Between the gear and the motor of a robot joint, one part must hold the rotor's front bearing, keep the gear's grease from the motor and centre the motor's cup on the gear. Measure from the motor-side face of the gear's fixed ring, which is 85 mm outside and 10 mm thick, with twelve holes for M4 on a 75 mm circle; the same screws go on into the housing. The ring must pass 240 N m to the housing. A 40 x 50 x 4 mm lip seal sits at 0 to 4 mm, open to the gear. The bearing, 40 x 52 x 7 mm, lies at 5.5 to 12.5 mm. At 12.5 mm comes the cup's flange, 97 mm across and 4 mm thick, with six M3 screws or studs on an 88 mm circle, each midway between two of the M4 holes. The housing's bore is 106 mm. Build 300 a year.

I turn this from 6061 tube and drill it on the mill. Seal and bearing go in from opposite faces, and a 1.5 mm lip between their seats gives the bearing its shoulder.

Centring is done by two thin edges. A skirt reaches 2 mm down over the gear ring, and a rim stands 1.5 mm up round the cup's flange. Both belong to one turned part, so rotor, stator and gear share its axis. They bring the outside to 101 mm, which clears the housing's bore by 2.5 mm a side.

The twelve M4 screws clamp plate and gear ring together. At about 4 kN each, with friction of 0.15, they hold 12 x 4,000 x 0.15 x 0.0375 = 270 N m. Their heads are sunk 0.5 mm below the face, so the cup's flange sits flat over them, and 8 mm of plate is left under each head. The cup's M3 threads are blind, and lie outside the gear ring, where no grease comes: the lip seal and the ring's clamped faces keep it in.

The model, in OpenSCAD:

```openscad
// Large bearing plate.

$fn = 96;

PITCH = 0.5;  // M3
CLEAR = 4.5;  // M4
SEAT = 8;  // counterbores
BREAK = 0.5;  // lead-in chamfers
EDGE = 0.3;
PRESS = 0.02;
past = 0.6;

// z runs along the joint's axis from gear to motor
z_plate = -16;
spline_d = 85;
spline_pcd = 75;
spline_n = 12;
spline_m = 4;
plate_d = 101;
plate_t = 12.5;
seal = [40, 50, 4];
front = [40, 52, 7];
cup_flange = [97, 4];
cup_pcd = 88;
cup_n = 6;
m = 3;
cup_screw_l = 10;

z_motor = z_plate + plate_t;
z_skirt = z_plate - 2;
z_rim = z_motor + 1.5;

spline_grip = plate_t - spline_m - 0.5;

// Threads are plain, at the major diameter
tap_drill = m - PITCH;
tap_depth = ceil(2 * (cup_screw_l - cup_flange[1] + 1.5 * PITCH)) / 2;
drill_depth = tap_depth + ceil(4 * PITCH) / 2;

module on_circle(pcd, n, start = 0) {
    for (k = [0 : n - 1])
        rotate([0, 0, start + 360 * k / n])
            translate([pcd / 2, 0, 0])
                children();
}

// Lip seal toward the gear, bearing toward the motor; a skirt centres it on the circular spline, a rim centres the motor cup.
module bearing_plate_profile() {
    bore = seal[1] / 2;
    seat = front[1] / 2;
    lip = seat - 1.5;
    skirt = spline_d / 2 + PRESS;
    rim = cup_flange[0] / 2;
    outside = plate_d / 2;

    polygon([
        [bore, z_plate + EDGE],
        [bore + EDGE, z_plate],
        [skirt, z_plate],
        [skirt, z_skirt + EDGE],
        [skirt + EDGE, z_skirt],
        [outside - BREAK, z_skirt],
        [outside, z_skirt + BREAK],
        [outside, z_rim],
        [rim + EDGE, z_rim],
        [rim, z_rim - EDGE],
        [rim, z_motor],
        [seat + EDGE, z_motor],
        [seat, z_motor - EDGE],
        [seat, z_motor - front[2]],
        [lip, z_motor - front[2]],
        [lip, z_plate + seal[2]],
        [bore, z_plate + seal[2]]
    ]);
}

// Counterbored hole, down from z = 0
module seated_hole() {
    seat_depth = plate_t - spline_grip;
    rotate_extrude()
        polygon([
            [0, past],
            [SEAT / 2, past],
            [SEAT / 2, -seat_depth],
            [CLEAR / 2, -seat_depth],
            [CLEAR / 2, -plate_t - past],
            [0, -plate_t - past]
        ]);
}

// Blind threaded hole with a drill point, down from z = 0
module tapped_hole() {
    rotate_extrude()
        polygon([
            [0, past],
            [m / 2, past],
            [m / 2, -tap_depth],
            [tap_drill / 2, -tap_depth],
            [tap_drill / 2, -drill_depth],
            [0, -drill_depth - 0.3 * tap_drill]
        ]);
}

module bearing_plate_holes() {
    translate([0, 0, z_motor]) {
        on_circle(spline_pcd, spline_n, 180 / spline_n) seated_hole();
        on_circle(cup_pcd, cup_n) tapped_hole();
    }
}

difference() {
    rotate_extrude($fn = 360) bearing_plate_profile();
    bearing_plate_holes();
}
```
